Five long conductor bars must keep their spacing while quartz-filled epoxy is poured round them. The part to design ties them together at three stations, 450 mm apart, and stays inside the casting for good.

Requirements, from the top edge of the middle bar:
- Bars are 8 mm thick (stray 0.15 mm) and 100 mm high, with top edges rounded R4 and level, at 0, ±17 and ±34 mm. Hold the pitch within 0.3 mm.
- It goes on from above; the set is then turned upside down for the pour.
- Uneven filling pushes a bar sideways with about 16 N at each station.
- The casting's skin lies 15 mm above and 57.5 mm to each side. At least 8 mm of poured resin must cover the part.
- Resin must fill every space round it. Any bond line from bar to bar must be at least 14 mm long.
- Service from −20 °C; bars reach 95 °C, and 200 °C for seconds.
- 6,000 a year.

A foreign material inside the casting would expand differently and could part from it, so I use the same filled epoxy. It is precast in a steel mould, then wiped with solvent to take off release agent and grit-blasted from both faces to roughen the skin for bonding. The blast must reach the walls inside the slots, where the glue holds; tumbling would hardly touch them.

The shape is a comb, 90 mm wide and 16 mm thick. A 5 mm spine lies over the bars, and 50 mm teeth reach halfway down them. That leaves 10 mm of cover above and 12.5 mm at the sides.

Slots are 8.4 mm wide, which leaves 0.2 mm a side for glue; the glue holds the comb when the set is inverted. Each root is a square vee rounded R4, so every bar centres itself and errors don't add up across the set.

Only a 4 mm land grips the bar. Beyond it the walls open at 20°, which lets resin in and air out. The bond line from bar to bar is then 6.4 + 4.2 + 6.4 = 17 mm. The last 8 mm of each slot flares at 12° to guide the comb on.

CAD program (FreeCAD, mm):

```python
"""Spacer comb. Keeps the five bars at their pitch during the pour. Its origin is the root of the middle slot, teeth down."""

import math
import FreeCAD as App
import Part
from FreeCAD import Vector

BAR_T = 8  # sized for 50 kA over 1 s from full load
BAR_COUNT = 5
BAR_PITCH = 17
COMB_W = 90  # across the bars
COMB_T = 16  # along the bars
COMB_R = 2
COMB_DRAFT = 3  # degrees
SPINE_H = 5  # over the bars' edges
TOOTH_L = 50
SLOT_PLAY = 0.2  # a side, the glue line; a slot from the steel mould strays by 0.2 in width and a bar by 0.15
SLOT_R = 2  # where the vee of its root meets its walls
SLOT_LAND = 4  # the band that is glued to the bar
SLOT_RELIEF = 20  # degrees to each side of the land, so that resin runs in and air out
MOUTH_L = 8  # lead-in of each slot
MOUTH_ANGLE = 12  # degrees
SLOT_W = BAR_T + 2 * SLOT_PLAY
VEE_APEX = (math.sqrt(2) - 1) * BAR_T / 2  # of a square vee, over the round edge that lies in it
BAR_Y = [(i - (BAR_COUNT - 1) / 2) * BAR_PITCH for i in range(BAR_COUNT)]  # N, L1, L2, L3, PE from the front


def outline(x, corners):
    """Closed wire across the bars at x. Each corner is an arc (y, z, radius, start angle, end angle); radius 0 is sharp."""
    edges = []
    first = last = None
    for y, z, r, start, end in corners:
        a, b, c = [
            Vector(x, y + r * math.cos(math.radians(t)), z + r * math.sin(math.radians(t)))
            for t in (start, (start + end) / 2, end)
        ]
        if last is None:
            first = a
        else:
            edges.append(Part.LineSegment(last, a).toShape())
        if r > 0:
            edges.append(Part.Arc(a, b, c).toShape())
        last = c
    edges.append(Part.LineSegment(last, first).toShape())
    return Part.Wire(edges)


def slot_outline(x, grow):
    """Slot with a rounded vee as its root, grown by an offset to all sides."""
    side = SLOT_W / 2
    y = side - SLOT_R
    z = VEE_APEX - side - SLOT_R * math.tan(math.radians(22.5))
    return outline(x, [
        (side + grow, -TOOTH_L - grow, 0, 0, 0),
        (y, z, SLOT_R + grow, 0, 45),
        (0, -BAR_T / 2, BAR_T / 2 + grow, 45, 135),
        (-y, z, SLOT_R + grow, 135, 180),
        (-side - grow, -TOOTH_L - grow, 0, 0, 0),
    ])


def comb_outline(x, inset):
    """Rounded rectangle around spine and teeth, inset on all sides."""
    y = COMB_W / 2 - COMB_R
    top = SPINE_H - COMB_R
    bottom = COMB_R - TOOTH_L
    r = COMB_R - inset
    return outline(x, [
        (y, top, r, 0, 90),
        (-y, top, r, 90, 180),
        (-y, bottom, r, 180, 270),
        (y, bottom, r, 270, 360),
    ])


# One half of a slot for flat bar 100 x 8: land, relief and flared mouth. Its root, a rounded vee, centres the bar.
land = Part.Face(slot_outline(0, 0)).extrude(Vector(SLOT_LAND / 2, 0, 0))
relief_grow = (COMB_T - SLOT_LAND) / 2 * math.tan(math.radians(SLOT_RELIEF))
relief = Part.makeLoft([slot_outline(SLOT_LAND / 2, 0), slot_outline(COMB_T / 2, relief_grow)], True, True)
mouth_side = SLOT_W / 2 + MOUTH_L * math.tan(math.radians(MOUTH_ANGLE))
mouth = Part.Face(Part.makePolygon([
    Vector(0, -SLOT_W / 2, MOUTH_L - TOOTH_L),
    Vector(0, -mouth_side, -TOOTH_L),
    Vector(0, mouth_side, -TOOTH_L),
    Vector(0, SLOT_W / 2, MOUTH_L - TOOTH_L),
    Vector(0, -SLOT_W / 2, MOUTH_L - TOOTH_L),
])).extrude(Vector(COMB_T / 2, 0, 0))
slot = land.fuse([relief, mouth]).removeSplitter()

comb_inset = COMB_T / 2 * math.tan(math.radians(COMB_DRAFT))
half = Part.makeLoft([comb_outline(0, 0), comb_outline(COMB_T / 2, comb_inset)], True, True)
half = half.cut([slot.translated(Vector(0, y, 0)) for y in BAR_Y])
comb = half.fuse(half.mirror(Vector(0, 0, 0), Vector(1, 0, 0))).removeSplitter()

result = comb
Part.show(result)
```
